Please design the foot for the uprights of an indoor training rig. The upright is a 75 mm square steel tube with a 3 mm wall, standing centred on the foot. The foot rests on level concrete and takes four M12 anchors on a 150 mm square about the same centre, sides parallel to the tube's.

A swinging user tips the upright with 0.54 kN·m at floor level, and up to about 3.3 kN presses down. People step around the foot, so keep it low. Blasting grit and wash water that get into the tube must be able to run out at the bottom. Floors are mopped. We need 1,800 a year.

A flat plate does the whole job: 200 x 200 x 6 mm, laser-cut from S235, tumbled to take off the burrs, welded all round the tube and powder coated with it.

The tipping load decides the thickness. With the far tube face as pivot, the anchor row pulls 541,500 / (75 + 37.5) = 4,800 N. At the near tube face that bends the plate with 4,800 × 37.5 = 180,000 N·mm. Over a 200 x 6 mm section (1,200 mm³) the stress is 150 MPa, against 235 MPa yield.

The anchor holes are 14 mm, for M12 with clearance, and leave 18 mm of plate to the edge. A 40 mm hole in the middle opens into the tube's 69 mm bore and drains it. The corners are rounded to 5 mm.

The part in OpenSCAD (millimetres):

```openscad
// Foot.

$fn = 96;

FOOT = 200;
FOOT_T = 6;
ANCHOR_HOLE = 14;  // for M12 floor anchors
ANCHOR_PITCH = 150;
DRAIN = 40;  // lets grit and wash water out of the post
CORNER_R = 5;

eps = 0.01;

module plate() {
    linear_extrude(FOOT_T)
        offset(r = CORNER_R)
            square(FOOT - 2 * CORNER_R, center = true);
}

module hole(d) {
    translate([0, 0, -eps])
        cylinder(d = d, h = FOOT_T + 2 * eps);
}

difference() {
    plate();

    for (x = [-1, 1], y = [-1, 1])
        translate([x * ANCHOR_PITCH / 2, y * ANCHOR_PITCH / 2, 0])
            hole(ANCHOR_HOLE);

    hole(DRAIN);
}
```
